- Two of these enclose the rear of a robot's wrist, one above and one below the plane z = 0. 1,000 a year.
- Datum: wrist centre, y forward along the tool axis.
- The cast wrist housing ends in a painted face at y -26, radius 31.7. A spigot runs on to y -37, tapering from radius 28.6 to about 26, with an M3 thread top and bottom at y -32.5 whose seat is 25.5 from the axis.
- Inside: a motor of Ø28 ending at y -39, with plugs and wires to y -47.
- The wrist tilts ±120° about x inside a fork, whose floor is 57 from the wrist centre.
- Visible, touched by hands, indoors; no load beyond a knock.

Both halves can be the same piece turned over, so one two-plate mould makes all 1,000 in ABS. The half shell opens straight along z and has no undercut.

The wall is 2 mm. The tail closes at y -50.7, which leaves 1.7 mm behind the wires. Its edge is rounded off, because a square corner of radius 31.7 there would sweep √(50.7² + 31.7²) = 60 mm and strike the fork. As drawn it sweeps 53.5.

One M3 screw holds each half. Its boss stands on the spigot's seat, and the head sits in a 7 mm well, below the surface. I leave 0.8 mm to the painted casting, whose face varies, and 0.3 mm between the halves. The gate is at the tail, on the parting edge.

The part in CadQuery (millimetres):

```python
"""Wrist cover."""

import math
import cadquery as cq

DRAFT = 1
SLOPE = math.tan(math.radians(DRAFT))
SKIN = 2  # wall of the moulded covers
SEAM = 0.3
CAST_GAP = 0.8  # between a cover and a face that stays as cast
WELL_D, WELL_BOSS_D = 7, 10.4  # sunk seat of a cover screw
CLEAR = {2.5: 2.9, 3: 3.4, 4: 4.5, 5: 5.5, 8: 9}
WRIST_BACK = -26
WRIST_TAIL = [(31.7, WRIST_BACK), (28.6, -38), (22.6, -47.8), (20.9, -49.2), (18.5, -49.8), (0, -50.7)]
WRIST_SCREW_Y = -32.5
WRIST_SCREW_Z = 25.5


def polar(r, angle, about=(0, 0)):
    return about[0] + r * math.cos(math.radians(angle)), about[1] + r * math.sin(math.radians(angle))


def turned(profile, about=(0, 0)):
    """A profile of (radius, height) revolved about a vertical axis."""
    body = cq.Workplane("XZ").polyline(profile).close().revolve(360, (0, 0, 0), (0, 1, 0))
    return body.translate((*about, 0))


def flare(d, start, end):
    """Profile of a pin or boss that widens from start to end by its draft."""
    return [(d / 2, start), (d / 2 + abs(end - start) * SLOPE, end), (0, end)]


def well(spot, seat, top, d=WELL_D, screw=3):
    """Sunk screw seat of a cover, whose boss stands on the height seat."""
    profile = [(0, seat - 0.5), (CLEAR[screw] / 2, seat - 0.5), (CLEAR[screw] / 2, seat + SKIN), *flare(d, seat + SKIN, top)]
    return turned(profile, spot)


def well_boss(spot, seat, top, d=WELL_BOSS_D):
    return turned([(0, seat), *flare(d, seat, top)], spot)


def wrist_tail(inset):
    a, b, c, d, e, tip = [polar(inset, slope - 90, (y, r)) for (r, y), slope in zip(WRIST_TAIL, (6, 23, 36, 60, 84, 90))]
    # the end cap is a sphere centred on the axis
    half = math.degrees(math.atan2(e[0] - tip[0], e[1]))
    radius = e[1] / math.sin(math.radians(2 * half))
    cap = polar(radius, 180 - half, (tip[0] + radius, 0))
    return (
        cq.Workplane("YZ")
        .moveTo(*tip)
        .lineTo(a[0] + inset + 1, 0)
        .lineTo(a[0] + inset + 1, a[1])
        .lineTo(*a)
        .threePointArc(b, c)
        .threePointArc(d, e)
        .threePointArc(cap, tip)
        .close()
        .revolve(360, (0, 0, 0), (1, 0, 0))
        .rotate((0, 0, 0), (0, 1, 0), 180)
    )


def wrist_cover_form():
    back = WRIST_BACK - CAST_GAP
    low, high = SEAM / 2, 40
    # space above the seam and behind the slightly leaning front face
    space = (
        cq.Workplane("YZ")
        .polyline([(back - 0.01 * low, low), (back - 0.01 * high, high), (-60, high), (-60, low)])
        .close()
        .extrude(40, both=True)
    )
    return wrist_tail(0).intersect(space).cut(well((0, WRIST_SCREW_Y), WRIST_SCREW_Z, 35))


def wrist_cover_room():
    return wrist_tail(SKIN).cut(well_boss((0, WRIST_SCREW_Y), WRIST_SCREW_Z, 35))


result = wrist_cover_form().cut(wrist_cover_room())
```
